A robot's forearm is rolled by a module 2 pinion of 38 teeth that meshes with a 60-tooth gear at 98 mm centres; we need the sprung half of that pinion, which takes out the play, 450 a year. It turns on a 24.96 mm journal in grease, between the fixed half and a circlip whose facing sides are 7 mm apart. Four springs, 8 mm across, 12 mm long as fitted and pushing with 100 N each, lie astride the joint between the halves, tangentially at 25.5 mm radius. Seen from the circlip, they stand at 0°, 90°, 180° and 270° from a tooth and push this half anticlockwise, while a 3 mm pin at 32.1 mm radius and 134° holds both halves in line during assembly.

The springs give 4 × 100 N × 25.5 mm = 10.2 N m, which is 268 N at the teeth. That is light, but the flanks rub for the machine's whole life, so the gear is case-hardened 16MnCr5, hobbed from a turned blank.

- Width is 6.9 mm, which leaves 0.05 mm on each side to turn freely.
- Four pockets, 4.1 mm deep, take half of each spring. A 2.8 mm floor remains, and about 4 mm between pocket and tooth root.
- One end of each pocket seats the spring. The other end stands 0.6 mm further out, so that only the fixed half bears there.
- The 25 mm bore and both faces are ground after hardening, because they are running surfaces. The flanks are then honed true to the bore.
- The 3 mm pin hole is reamed right through, so that the pin can be drawn out from the circlip's side.

CAD program (build123d, mm):

```python
"""J4 scissor gear, drawn where it sits on the pinion: the fixed half's face lies at z = 22, the circlip's at z = 29, and one tooth on +x."""

import math
from collections import namedtuple
from build123d import *

STOCK = 3  # on machined faces of castings
SIDE_PLAY = 0.05  # on each side of a gear's sprung half
LEAD_IN = 0.5
BACKLASH = 0.05
PRESSURE_ANGLE = 20
Thread = namedtuple("Thread", "pitch clear sink head key")
THREADS = {3: Thread(0.5, 3.4, 6.2, 5.5, 2.5), 4: Thread(0.7, 4.5, 8, 7, 3), 5: Thread(0.8, 5.5, 9.5, 8.5, 4),
           6: Thread(1, 6.6, 11, 10, 5), 8: Thread(1.25, 9, 14.5, 13, 6), 10: Thread(1.5, 11, 17.5, 16, 8)}  # ISO 261, ISO 273, ISO 4762
J4_MODULE, J4_TEETH = 2, (38, 60)
Coil = namedtuple("Coil", "wire outer coils free fitted r")
J4_SPRING = Coil(1.4, 8, 4, 15, 12, 25.5)
SET_UP_PIN = 3
Circlip = namedtuple("Circlip", "shaft t root slot lug back hole gap")
J4_CIRCLIP = Circlip(25, 1.2, 23.9, 1.3, 4.4, 3, 2, 4.2)
GLAND_WIDE = 3
WAYS = {"+X": (1, 0, 0), "-X": (-1, 0, 0), "+Y": (0, 1, 0), "-Y": (0, -1, 0), "+Z": (0, 0, 1), "-Z": (0, 0, -1)}
DOWN = (Align.CENTER, Align.CENTER, Align.MAX)


def spot(way, level, u=0, v=0):
    """The point at level along an axis; u and v are the other two of x, y, z."""
    return {"X": (level, u, v), "Y": (u, level, v), "Z": (u, v, level)}[way[-1]]


def seat(way, level, u=0, v=0, turn=0):
    """A frame at that point, with its z toward way and its x along u."""
    return Location(Plane(spot(way, level, u, v), spot(way, 0, 1, 0), WAYS[way])) * Rot(0, 0, turn)


def polar(r, angle, at=(0, 0)):
    return (at[0] + r * math.cos(math.radians(angle)), at[1] + r * math.sin(math.radians(angle)))


def grid(wide, high, at=(0, 0)):
    return [(at[0] + a * wide / 2, at[1] + b * high / 2) for a, b in ((-1, -1), (1, -1), (1, 1), (-1, 1))]


def cornered(*corners):
    """The outline of a polygon whose corners (u, v, r) are rounded."""
    circles = []
    for k, (u, v, r) in enumerate(corners):
        here = Vector(u, v)
        a, b = ((Vector(*corners[j][:2]) - here).normalized() for j in (k - 1, (k + 1) % len(corners)))
        centre = here + (a + b) * (r / abs(a.cross(b).Z))
        circles.append((centre.X, centre.Y, r if a.cross(b).Z < 0 else -r))
    return circles


def oblong(u0, v0, u1, v1, r=0):
    return cornered((u0, v0, r), (u1, v0, r), (u1, v1, r), (u0, v1, r))


def tangents(circles):
    """For each circle, the angles at which the outline meets it and leaves it."""
    leave = [math.degrees(math.atan2(b[1] - a[1], b[0] - a[0]) - math.acos((a[2] - b[2]) / math.dist(a[:2], b[:2]))) for a, b in zip(circles, circles[1:] + circles[:1])]
    return [(a, a + (b - a) % 360 - 360 * (c[2] < 0)) for c, a, b in zip(circles, leave[-1:] + leave, leave)]


def outline(circles, axis="Z", level=0, inset=0):
    if len(circles) == 1:
        return Wire.make_circle(circles[0][2] - inset, Plane(seat("+" + axis, level, *circles[0][:2])))
    arcs = [[spot(axis, level, *polar(c[2] - inset, t, c)) for t in (a, (a + b) / 2, b)] for c, (a, b) in zip(circles, tangents(circles))]
    edges = []
    for c, arc, following in zip(circles, arcs, arcs[1:] + arcs[:1]):
        edges += [Edge.make_three_point_arc(*arc)] if c[2] else []
        edges.append(Edge.make_line(arc[2], following[0]))
    return Wire(edges)


Holes = namedtuple("Holes", "kind way level points d depth cored", defaults=[0])
Flat = namedtuple("Flat", "kind way level box stock r")


def reamed(way, level, points, d, depth):
    return [Holes("ream", way, level, points, d, depth)]


def faced(way, level, box, stock=STOCK, r=0):
    """A plane face over box (u0, v0, u1, v1); with r it is a step or pocket with corners of that radius."""
    return [Flat("flat", way, level, box, stock, r)]


def machine(cuts):
    """Cuts the features from the part that is being built."""
    for cut in cuts:
        if cut.kind == "flat":
            extrude(Face(outline(oblong(*cut.box, cut.r), cut.way[1], cut.level)), cut.stock + 1, dir=WAYS[cut.way], mode=Mode.SUBTRACT)
            continue
        if cut.kind == "slot":
            extrude(Face(outline([(*p, cut.d / 2) for p in cut.points], cut.way[1], cut.level)), -cut.depth, dir=WAYS[cut.way], mode=Mode.SUBTRACT)
            continue
        if cut.kind == "groove":
            outer, inner = (outline([(*cut.points[0], (cut.d + side * GLAND_WIDE) / 2)], cut.way[1], cut.level) for side in (1, -1))
            extrude(Face(outer, [inner]), -cut.depth, dir=WAYS[cut.way], mode=Mode.SUBTRACT)
            continue
        with Locations(*[seat(cut.way, cut.level, *p) for p in cut.points]):
            Cylinder(cut.d / 2, cut.depth, align=DOWN, mode=Mode.SUBTRACT)
            if cut.kind == "tap":  # the tap drill goes three pitches further
                pitch = THREADS[cut.d].pitch
                Cylinder(round(cut.d - pitch + 0.01, 1) / 2, cut.depth + 3 * pitch, align=DOWN, mode=Mode.SUBTRACT)
            if cut.kind == "ream":
                Cylinder((cut.d - (0.2 if cut.d < 13 else 0.5)) / 2, cut.depth + 1, align=DOWN, mode=Mode.SUBTRACT)
            if cut.kind == "seat":
                Cone(cut.d / 2 - LEAD_IN, cut.d / 2 + LEAD_IN, 2 * LEAD_IN, align=DOWN, mode=Mode.SUBTRACT)


Turned = namedtuple("Turned", "outside inside grooves", defaults=[(), ()])


def steps(z, *rows):
    """A line of (diameter, z) from z upward through rows of (diameter, z at which it ends)."""
    return [p for start, (d, end) in zip([z] + [row[1] for row in rows], rows) for p in ((d, start), (d, end))]


def profile(shape, edge=LEAD_IN):
    """The half section as (r, z), counter-clockwise, with its square outer corners chamfered."""
    inside = shape.inside or [(0, shape.outside[0][1]), (0, shape.outside[-1][1])]
    points, out = [Vector(d / 2, z) for d, z in [*shape.outside, *inside[::-1]]], []
    for k, p in enumerate(points):
        a, b = points[k - 1] - p, points[(k + 1) % len(points)] - p
        c = min(edge, round(0.3 * min(a.length, b.length), 1))
        square = p.X > 0 and c > 0 and abs(a.dot(b)) < 1e-6 and a.cross(b).Z < 0
        out += [p + a.normalized() * c, p + b.normalized() * c] if square else [p]
    return [(p.X, p.Y) for p in out]


def half_section(points):
    return Face(Wire.make_polygon([(r, 0, z) for r, z in points]))


def turn(shape, edge=LEAD_IN, mode=Mode.ADD):
    revolve(half_section(profile(shape, edge)), Axis.Z, mode=mode)
    for d, root, low, wide in shape.grooves:
        revolve(half_section(grid(abs(root - d), wide, (d / 2, low + wide / 2))), Axis.Z, mode=Mode.SUBTRACT)


def flank(module, teeth, backlash=BACKLASH):
    """One side of a tooth gap that lies on +x, from the root to beyond the tip."""
    pitch = module * teeth / 2
    base, root = pitch * math.cos(math.radians(PRESSURE_ANGLE)), pitch - 1.25 * module
    roll = lambda r: math.tan(a := math.acos(min(base / r, 1))) - a
    half = (math.pi / 2 + backlash) / teeth - roll(pitch)
    return [polar(r, math.degrees(half + roll(r))) for r in (root + 0.4 * module * k for k in range(7))]


def cut_teeth(module, teeth, low, high):
    """Spur teeth, one of them on +x."""
    left = [Vector(x, y, low) for x, y in flank(module, teeth)]
    flanks = [[p.rotate(Axis.Z, 360 * (k + 0.5) / teeth) for p in side] for k in range(teeth) for side in ([Vector(p.X, -p.Y, low) for p in left[::-1]], left)]
    rim = Wire([edge for a, b in zip(flanks, flanks[1:] + flanks[:1]) for edge in (Edge.make_spline(a), Edge.make_line(a[-1], b[0]))])
    extrude(Face(outline([(0, 0, module * (teeth / 2 + 2))], "Z", low), [rim]), high - low, dir=(0, 0, 1), clean=False, mode=Mode.SUBTRACT)


def meshing(teeth, angle):
    """The turn of a pinion that stands at this angle from its wheel."""
    return angle + 180 - (0.5 - angle * teeth[1] / 360) % 1 * 360 / teeth[0]


def take_up(teeth):
    """The turn of a gear from the middle of its play onto a flank."""
    return math.degrees(2 * BACKLASH / teeth)


def spring_pockets(way, level, coil, teeth):
    """Each half of a split gear takes half of each spring, and seats one of its ends."""
    corner, side = 1.6, sum(WAYS[way])
    seated = coil.fitted / 2 - coil.r * math.radians(take_up(teeth))
    u0, u1 = coil.r - coil.outer / 2 - corner, coil.r + coil.outer / 2 + corner
    v0, v1 = sorted((-side * seated, side * (seated + 0.6)))
    return [cut for box in ((u0, v0, u1, v1), (-v1, u0, -v0, u1), (-u1, -v1, -u0, -v0), (v0, -u1, v1, -u0))
            for cut in faced(way, level - side * (coil.outer / 2 + 0.1), box, coil.outer / 2 + 0.1, corner)]


J4_PORT_AT = (-6, 31.5)


def tip_d(module, teeth):
    return module * (teeth + 2)


J4_PINION_TEETH = (6, 22)
J4_CIRCLIP_AT = 29
J4_PINION_TURN = meshing(J4_TEETH, 180) - 3 * 360 / J4_TEETH[0]  # brings the pin's hole, between two springs, in line with a port in the housing (J4_PORT_AT, from the pinion's axis), through which the pin is drawn out
J4_SET_UP = [polar(math.hypot(*J4_PORT_AT), math.degrees(math.atan2(*J4_PORT_AT[::-1])) - J4_PINION_TURN)]
J4_HALF_TEETH = (J4_PINION_TEETH[1] + SIDE_PLAY, J4_CIRCLIP_AT - SIDE_PLAY)
J4_HALF = Turned(*[steps(J4_HALF_TEETH[0], (d, J4_HALF_TEETH[1])) for d in (tip_d(J4_MODULE, J4_TEETH[0]), J4_CIRCLIP.shaft)])
J4_HALF_CUTS = spring_pockets("-Z", J4_HALF_TEETH[0], J4_SPRING, J4_TEETH[0]) + reamed("-Z", J4_HALF_TEETH[0], J4_SET_UP, SET_UP_PIN, J4_HALF_TEETH[1] - J4_HALF_TEETH[0] + 0.5)

with BuildPart() as half:
    turn(J4_HALF, 0.3)
    machine(J4_HALF_CUTS)
    cut_teeth(J4_MODULE, J4_TEETH[0], *J4_HALF_TEETH)

result = half.part
```
